- Closes the pivot of a prosthetic ankle and clamps it with 6 kN, so that the pin can't work in its bores.
- Datum: the seat face in the outer side of an aluminium cheek.
- The seat is 15.7 mm across and 3.8 mm deep, round a 12 mm bore with a 0.5 mm chamfer. Nothing may stand out of it.
- The pin's end lies 0.3 mm below the seat face. Its hole is 8.2 mm wide for 3.5 mm, then tapped M8 × 1.25 down to 15.75 mm from the pin's end.
- Tightened to 10 N m with a 5 mm hex key and threadlocker, and undone whenever the ankle is serviced.
- Sweat and rain; 600 a year.

A standard cap head is too tall for a 3.8 mm seat, so the screw is made: turned from cold-drawn stainless 303, which cuts cleanly and resists rust.

The head is 15.5 mm across and 3 mm thick, and lies 0.8 mm below the cheek. Outside the bore's chamfer it bears on 56 mm², so 6 kN press the aluminium with about 110 MPa.

The shank is 12 mm long, plain for the first 2.5 mm. About 7 mm of thread engage, and the tip stays short of the tap's end.

The socket needs 3 mm of depth for the key, and its 5.1 mm pilot hole reaches 0.6 mm into the shank. That ring of 30 mm² is the weakest section: 6.2 kN give 210 MPa, and with the tightening torque about 240. Cold-drawn bar yields at about 400 MPa, so it can be tightened again and again.

CAD program (CadQuery, mm):

```python
"""End screw."""

import math
import cadquery as cq

LEAD_IN = 0.5
HEAD_D = 15.5
HEAD_T = 3
HEAD_BEVEL = 0.5
KEY_AF, KEY_DEPTH, KEY_PILOT_D, KEY_PILOT_DEPTH = 5, 3, 5.1, 3.6
END_D = 8
END_L = 12


def tan(a):
    return math.tan(math.radians(a))


def turned(*profile):
    """A solid of revolution about z through the points (radius, z)."""
    return cq.Workplane("XZ").polyline(profile).close().revolve(360, (0, 0), (0, 1))


def drill_point(d):
    return d / 2 / tan(70)


def head_profile():
    """The screw's sunk head, from the axis to its underside at z = 0, which lies on the seat face."""
    r, pilot = HEAD_D / 2, KEY_PILOT_D / 2
    floor = HEAD_T - KEY_PILOT_DEPTH
    return [
        (0, floor - drill_point(KEY_PILOT_D)),
        (pilot, floor),
        (pilot, HEAD_T - LEAD_IN),
        (pilot + LEAD_IN, HEAD_T),
        (r - HEAD_BEVEL, HEAD_T),
        (r, HEAD_T - HEAD_BEVEL * tan(30)),
        (r, 0),
    ]


def hex_socket():
    return (
        cq.Workplane("XY")
        .workplane(offset=HEAD_T)
        .polygon(6, KEY_AF / math.cos(math.radians(30)))
        .extrude(-KEY_DEPTH)
    )


r = END_D / 2
screw = turned(*head_profile(), (r, 0), (r, 1 - END_L), (r - 1, -END_L), (0, -END_L))

result = screw.cut(hex_socket())
```
